This block joins a folding rotor arm to a drone's frame. Datum: x outward from the upright joint face, y across, z up from midway between two frame plates, whose inner faces are at z = ±17.5.

The arm turns down about a pin along y at x 5.5, z -12. Its knuckle with washers is 24 mm wide. The pin runs in a bush on the -y side and a sliding sleeve on the +y side, both 5.5 mm outside. Springs outside the -y bearing pinch it against the knuckle with 800 N; the other side must stay free of that force.

Thrust gives 13.1 N m upward, which shuts the joint face. An M4 lock screw comes down at x -7. Leads pass along x through a 15.6 mm bush. Plate holes for M3 are at y ±9: x -19 and -29 above, -9 and -28 below. Two 3 mm dowels at x -6 and -30 fix the heading below. Outdoor use; 480 a year.

The block has to hold an accurate heading and take the arm's push on its face, so I mill it from 6061-T6. It fills the 35 mm between the plates and is 34 mm wide and, without its ears, 34 mm long.

Two ears stand low on the face. The slot between them is 24.3 mm, so the knuckle bears on the -y ear and keeps 0.3 mm from the other. The springs then squeeze one ear and bend neither. Thrust presses the face near its top, 29.5 mm above the pin, and pulls the ears with about 444 N. Beside the 5.5 mm bore that is under 9 MPa.

The inside is milled out from the rear for the leads, with 5.2 mm corners for the cutter. Floor and roof stay 6 mm thick for the M3 threads, and the roof steps to 8.5 mm round the M4 lock thread. A 4 mm front wall carries the 16 mm lead bore. The dowel holes are reamed 0.03 mm under size, for a press fit.

The model, in OpenSCAD:

```openscad
// Hinge block.

$fn = 96;
eps = 0.01;

DECK = 35;  // room between the frame plates
CORNER_R = 5.2;
LEAD_IN = 0.5;
DOWEL_D = 3;
DOWEL_GRIP = 0.03;
BLOCK_L = 34;
BLOCK_W = 34;
BLOCK_ROOM = [30, 23];
BLOCK_FACE = 4;  // the joint face's wall
LOCK_BOSS = [12, 8.5];  // length and depth of metal round the lock thread
BLOCK_SCREWS = [[1, [-19, -29]], [-1, [-9, -28]]];  // x on the upper and the lower face
SCREW_ROW = 9;
SCREW_D = 3;
BLOCK_DOWELS = [-6, -30];  // set the arm's heading on the lower plate, and with it the gap between the propellers
EAR_R = 5.5;
KNUCKLE_W = 22;
KNUCKLE_PLAY = 0.3;
PIVOT = [EAR_R, 0, EAR_R - DECK / 2];
WASHER_T = 1;
KNUCKLE_FACE = KNUCKLE_W / 2 + WASHER_T;
BUSH_D = 5.5;
LOCK_X = -7;
LOCK_D = 4;
WIRE_BORE = 16;
BLOCK_WALL = (DECK - BLOCK_ROOM[1]) / 2;

room_w = BLOCK_ROOM[0];
room_h = BLOCK_ROOM[1];
step = LOCK_BOSS[1] - BLOCK_WALL;

// Side view: the block with its rounded ears
module profile() {
    translate([-BLOCK_L, -DECK / 2])
        square([BLOCK_L, DECK]);
    hull()
        for (i = [-1, 1])
            translate([i * PIVOT[0], PIVOT[2]])
                circle(EAR_R);
}

// Rounded pocket from the open end of the block
module room(z, height, depth) {
    translate([-BLOCK_L - eps, 0, z])
        rotate([90, 0, 90])
            linear_extrude(depth + eps)
                hull()
                    for (i = [-1, 1], j = [-1, 1])
                        translate([i * (room_w / 2 - CORNER_R), j * (height / 2 - CORNER_R)])
                            circle(CORNER_R);
}

// Hole down along -z, open at both ends
module bore(d, depth) {
    translate([0, 0, -depth - eps])
        cylinder(d = d, h = depth + 2 * eps);
}

difference() {
    rotate([90, 0, 0])
        linear_extrude(BLOCK_W, center = true)
            profile();

    // Gap for the knuckle and its thrust washer
    translate([0, -KNUCKLE_FACE, -DECK / 2 - eps])
        cube([3 * EAR_R, 2 * KNUCKLE_FACE + KNUCKLE_PLAY, DECK + 2 * eps]);

    // Room, with a lower ceiling under the lock thread
    room(0, room_h, BLOCK_L - LOCK_BOSS[0]);
    room(-step / 2, room_h - step, BLOCK_L - BLOCK_FACE);

    // Plate screws
    for (row = BLOCK_SCREWS, x = row[1], j = [-1, 1])
        translate([x, j * SCREW_ROW, row[0] * DECK / 2])
            rotate([row[0] > 0 ? 0 : 180, 0, 0])
                bore(SCREW_D, BLOCK_WALL + 0.5);

    // Dowels
    for (x = BLOCK_DOWELS)
        translate([x, 0, -DECK / 2])
            rotate([180, 0, 0])
                bore(DOWEL_D - DOWEL_GRIP, BLOCK_WALL);

    // Lock thread
    translate([LOCK_X, 0, DECK / 2])
        bore(LOCK_D, LOCK_BOSS[1]);

    // Pivot bushes
    translate(PIVOT)
        rotate([90, 0, 0])
            cylinder(d = BUSH_D, h = BLOCK_W + 2 * eps, center = true);

    // Wire bore and its lead-in
    rotate([0, 90, 0]) {
        bore(WIRE_BORE, BLOCK_FACE);
        translate([0, 0, -2 * LEAD_IN])
            cylinder(r1 = WIRE_BORE / 2 - LEAD_IN, r2 = WIRE_BORE / 2 + LEAD_IN + eps, h = 2 * LEAD_IN + eps);
    }
}
```
